Between a truck's traction motor and its bevel gears sits a 4:1 spur stage. This is the driven wheel. Heights are from the back face of the bearing cone that it presses on.

- Mesh with a pinion of 20 teeth, module 1.5, 20° pressure angle, 75 mm away, whose teeth run from 15 to 33 mm.
- Shaft: 16 mm, with a 5 mm key. An M16 × 1.5 nut, 24 across flats and 8 high, clamps the wheel onto the cone with 20 kN. The cone's bore is 20 mm, and its cage must stay free outside 30 mm.
- Torque: 20 N m steady, 48 peak, both ways, at 750 rev/min.
- Housing: a 44 mm bore up to 12 mm, then a chamber of 65 mm radius; its lid is at 36 mm.
- Greased and enclosed.
- Production is 200 a year.

The ratio and the centre distance give 80 teeth of module 1.5. At the peak, 48 N m on a 60 mm radius is 800 N, which puts roughly 690 MPa on flanks 16 mm wide. That is near the limit of a through-hardened steel, so the wheel is turned and hobbed from 16MnCr5 and case-hardened. Its bore is ground afterwards, to 16.02 mm.

The teeth stand from 16 to 32 mm, inside the pinion's width, with 4 mm to the floor and to the lid. A hub 30 mm across reaches down to the bearing. Its end is tapered to 27 mm, so it presses on the cone and not on the cage: 20 kN on that ring is about 77 MPa.

The nut would foul the lid if it sat on the wheel's face. A recess 36 mm across and 7 deep lowers it until it stands only 1 mm proud, with room for a socket round it. The keyway is broached.

CAD program (build123d, mm):

```python
"""Spur wheel. Its z = 0 is the lower face of the teeth, 16 mm above the bearing cone; HIGH_BEARING_Z and GEAR_Z are heights above the ground that the truck stands on."""

import math
from build123d import *

def polar(r, angle, centre=(0, 0)):
    return (centre[0] + r * math.cos(math.radians(angle)), centre[1] + r * math.sin(math.radians(angle)))


SIDES = (-1, 1)
B32004 = (20, 42, 15, 12)
SPUR_M = 1.5
SPUR_TEETH = 80
BACKLASH = 0.1
HIGH_BEARING_Z = 227
PINION_SHOULDER = HIGH_BEARING_Z + B32004[2]
GEAR_Z = 258
GEAR_WIDE = 16
GEAR_SHAFT = 16
WHEEL_RECESS = 7
NUT_RECESS_D = 36


def top(z):
    return Plane.XY.offset(z)


def on(plane, points=((0, 0),), under=False):
    """Places on a plane, their z along its normal, or against it."""
    return [plane.location * Pos(*point) * Rot(180 * under, 0, 0) for point in points]


def outline(plane, corners):
    """A sketch of a polygon; a corner's third number is its radius."""
    with BuildSketch(plane) as sketch:
        Polygon(*(c[:2] for c in corners), align=None)
        for x, y, r in (c for c in corners if len(c) == 3):
            fillet(sketch.vertices().sort_by_distance((x, y, 0))[0], r)
    return sketch.sketch


def pad(plane, wide, high, r=0, points=((0, 0),)):
    """A sketch of rectangles with round corners."""
    with BuildSketch(plane) as sketch, Locations(*points):
        RectangleRounded(wide, high, r) if r else Rectangle(wide, high)
    return sketch.sketch


def turn(*profile, mode=Mode.ADD):
    """Revolves a profile of (r, z) about z."""
    revolve(outline(Plane.XZ, profile), Axis.Z, mode=mode)


def cut(sketch, depth=1000, both=True):
    extrude(sketch, amount=depth, both=both, mode=Mode.SUBTRACT)


def holes(places, d, depth):
    with Locations(*places):
        Cylinder(d / 2, depth, align=(Align.CENTER, Align.CENTER, Align.MAX), mode=Mode.SUBTRACT)


def keyway(bore, wide, deep):
    """DIN 6885 keyway through a hub, toward +x."""
    cut(pad(top(0), bore / 2 + deep, wide, points=[((bore / 2 + deep) / 2, 0)]))


def teeth(plane, module, count):
    """A sketch of a 20 degree involute gear, one tooth on +x."""
    pitch = module * count / 2
    base, root, tip = pitch * math.cos(math.radians(20)), pitch - 1.25 * module, pitch + module
    involute = lambda r: math.sqrt(max(r * r / base**2 - 1, 0)) - math.acos(min(base / r, 1))
    half = lambda r: math.degrees((math.pi * module - 2 * BACKLASH) / (4 * pitch) + involute(pitch) - involute(r))
    foot = max(base, root)
    radii, edges = (foot, (foot + tip) / 2 - module / 4, tip), []
    for k in range(count):
        at, step = 360 * k / count, 360 / count
        for way in SIDES:
            edges.append(Edge.make_three_point_arc(*(polar(r, at + way * half(r)) for r in radii)))
            if foot > root:
                edges.append(Edge.make_line(polar(root, at + way * half(foot)), polar(foot, at + way * half(foot))))
        edges.append(Edge.make_three_point_arc(*(polar(tip, at + way * half(tip)) for way in (-1, 0, 1))))
        edges.append(Edge.make_three_point_arc(polar(root, at + half(foot)), polar(root, at + step / 2), polar(root, at + step - half(foot))))
    with BuildSketch(plane) as sketch:
        add(Face(Wire(edges)))
    return sketch.sketch


hub = GEAR_Z - PINION_SHOULDER
with BuildPart() as part:
    extrude(teeth(top(0), SPUR_M, SPUR_TEETH), amount=GEAR_WIDE)
    turn((0, -hub), (13.5, -hub), (15, 1.5 - hub), (15, 0), (0, 0))
    holes(on(top(GEAR_WIDE)), GEAR_SHAFT + 0.02, GEAR_WIDE + hub)
    holes(on(top(GEAR_WIDE)), NUT_RECESS_D, WHEEL_RECESS)
    keyway(GEAR_SHAFT, 5, 2.3)

result = part.part
```
